Two of these make a folding propeller that turns clockwise, seen from above, and lifts 76 N at 3,200 rpm on a spray drone, with 4,150 rpm at full throttle; the motor gives 3 N m continuously, and neighbouring shafts stand 860 mm apart. Each swings on an upright bush of 8 mm diameter, 31 mm from the shaft, between two washers of 20 mm diameter that lie 9 mm apart, and at 100 degrees either way it must come to rest on flat flanks of the hub that pass 14 mm from the bush's axis. It works in spray, dust and sun, and 7,200 are needed a year.

A large disc needs the least power, so I let the tip reach 381 mm from the shaft, which leaves 98 mm to the next disc. The chord is 64 mm at its widest. The pitch falls from 19 degrees near the root to 7 at the tip, as the speed rises along the blade.

The twisted shape and 7,200 a year call for moulding. Glass-filled nylon is stiff and tough enough. A blade weighs about 70 g with its centre some 170 mm out, so it pulls with 0.07 x 0.17 x 335² = 1.3 kN in hover, and with 0.07 x 0.17 x 435² = 2.25 kN at full throttle. On the 8 x 9 mm bush that is 18 and 31 MPa, which the nylon bears even when moist, with a strength of some 100 MPa.

The eye is 9 mm thick and has a radius of 14 mm, so the neck's flat sides meet the hub at 100 degrees. It is cored from both faces to a 4.4 mm web, as a solid eye would sink and hold voids. The pockets run out along the neck, and the eye flows into the aerofoil without a step. The gate is at the eye.

The part in FreeCAD (millimetres):

```python
"""Blade CW. The origin is on the bush's axis, halfway up the eye; x runs out along the blade and z points up. The rows give their radii from the shaft."""

import math
import FreeCAD as App
import Part
from FreeCAD import Vector

BLADE_X = 31
EYE_R = 14
EYE_T = 9
NECK_L = 25
EYE_RIM, EYE_WEB, EYE_RUN_OUT = 3.4, 4.4, (18, 40)  # the eye is cored from both faces, and the pockets run out along the neck
BUSH_D = 8
BLADE_EDGE, BLADE_CAMBER = 0.9, 0.03
ROOT_ROWS = ((15, 26, -20, 20, 0, 0, 18), (31, 21, -17, 14, 0, 0, 12.5), (44, 16, -15, 8.6, 0, 0, 7.6), (56, 13.7, -13.7, 5.5, 0, 0, 5.4), (68, 15.5, -17.5, 5.4, 7, 0.3, 3.4), (82, 19, -25, 5.2, 15, 1, 1.8))
BLADE_ROWS = ((108, 23, -34, 4.5, 19, 2.5), (140, 24, -37, 4.4, 17, 4), (200, 22, -33, 4, 12.5, 6),
              (260, 19, -28, 3.4, 10, 8), (320, 16, -23, 2.8, 8, 10), (352, 14, -19, 2.4, 7, 11), (371, 10, -16, 2, 7, 11.5), (381, 3, -14, 1.6, 7, 12))


def cos(a):
    return math.cos(math.radians(a))


def tan(a):
    return math.tan(math.radians(a))


def blade_point(row, share, side, hand):
    """A point of a section: share of the chord from the leading edge, on the upper (1) or lower (-1) face or the mean line (0)."""
    radius, lead, trail, thick, pitch, rise, edge = row
    y = lead + (trail - lead) * share
    half = 1.3 * thick * math.sqrt(share) * (1 - share) * (1 - edge / thick / 3) + edge / 2 * share
    camber = 4 * BLADE_CAMBER * (lead - trail) * share * (1 - share) * min(pitch / 7, 1)
    return Vector(radius - BLADE_X, hand * y, rise + y * tan(pitch) + camber + side * half)


def aerofoil(hand):
    sections = []
    for row in (*ROOT_ROWS, *((*row, BLADE_EDGE) for row in BLADE_ROWS)):
        points = [blade_point(row, (1 - cos(180 * k / 8)) / 2 * 0.7 + 0.3 * (k / 8) ** 2, -math.copysign(1, k), hand) for k in range(-8, 9)]
        curve = Part.BSplineCurve()
        curve.interpolate(Points=points, Parameters=[float(i) for i in range(len(points))])
        sections.append(Part.Wire([curve.toShape(), Part.LineSegment(points[-1], points[0]).toShape()]))
    return Part.makeLoft(sections, True, False, False, 8)


def eye_outline(inset, z):
    """The eye and its neck, drawn in by inset."""
    r, end = EYE_R - inset, 2 * NECK_L - inset
    sides = Part.makePolygon([Vector(0, -r, z), Vector(end, -r, z), Vector(end, r, z), Vector(0, r, z)])
    arc = Part.Arc(Vector(0, r, z), Vector(-r, 0, z), Vector(0, -r, z)).toShape()
    return Part.Wire(sides.Edges + [arc])


def pocket_outline(inset, z):
    """The pocket round the bush's boss and the rib along the neck, drawn in by inset."""
    rim = EYE_R - EYE_RIM - inset
    boss = BUSH_D / 2 + EYE_RIM + 0.5 + inset
    rib = EYE_RIM / 2 + inset
    rib_end = 3 * NECK_L / 2 + inset
    end = EYE_RUN_OUT[1] - inset
    rim_x = math.sqrt(rim ** 2 - rib ** 2)
    boss_x = math.sqrt(boss ** 2 - rib ** 2)

    def line(*points):
        return Part.makePolygon([Vector(x, y, z) for x, y in points]).Edges

    def arc(*points):
        return [Part.Arc(*[Vector(x, y, z) for x, y in points]).toShape()]

    return Part.Wire(
        arc((-rim_x, rib), (-rim * cos(45), rim * cos(45)), (0, rim))
        + line((0, rim), (end, rim), (end, -rim), (0, -rim))
        + arc((0, -rim), (-rim * cos(45), -rim * cos(45)), (-rim_x, -rib))
        + line((-rim_x, -rib), (-boss_x, -rib))
        + arc((-boss_x, -rib), (0, -boss), (boss_x, -rib))
        + line((boss_x, -rib), (rib_end, -rib), (rib_end, rib), (boss_x, rib))
        + arc((boss_x, rib), (0, boss), (-boss_x, rib))
        + line((-boss_x, rib), (-rim_x, rib))
    )


hand = -1

# all that lies round the eye and its neck
scrap = Part.makeBox(4 * NECK_L, 4 * NECK_L, 4 * EYE_T, Vector(-3 * NECK_L, -2 * NECK_L, -2 * EYE_T))
eye = Part.makeLoft([eye_outline(0, 0), eye_outline(EYE_T / 2 * tan(1), EYE_T / 2)], True, True)
scrap = scrap.cut(eye).cut(eye.mirror(Vector(0, 0, 0), Vector(0, 0, 1)))

depth = (EYE_T - EYE_WEB) / 2 + 0.5
pocket = Part.makeLoft([pocket_outline(0, EYE_T / 2 + 0.5), pocket_outline(depth * tan(2), EYE_WEB / 2)], True, True)
run_out = Part.Face(Part.makePolygon([
    Vector(EYE_RUN_OUT[0], -EYE_R, 0),
    Vector(EYE_RUN_OUT[1], -EYE_R, 0),
    Vector(EYE_RUN_OUT[1], -EYE_R, EYE_T / 2),
    Vector(EYE_RUN_OUT[0], -EYE_R, EYE_WEB / 2),
    Vector(EYE_RUN_OUT[0], -EYE_R, 0),
])).extrude(Vector(0, 2 * EYE_R, 0))
pocket = pocket.cut(run_out)

part = aerofoil(hand)
part = part.cut(scrap)
part = part.cut(pocket).cut(pocket.mirror(Vector(0, 0, 0), Vector(0, 0, 1)))
part = part.cut(Part.makeCylinder(BUSH_D / 2 + 0.1, EYE_T, Vector(0, 0, -EYE_T / 2)))

result = part
Part.show(result)
```
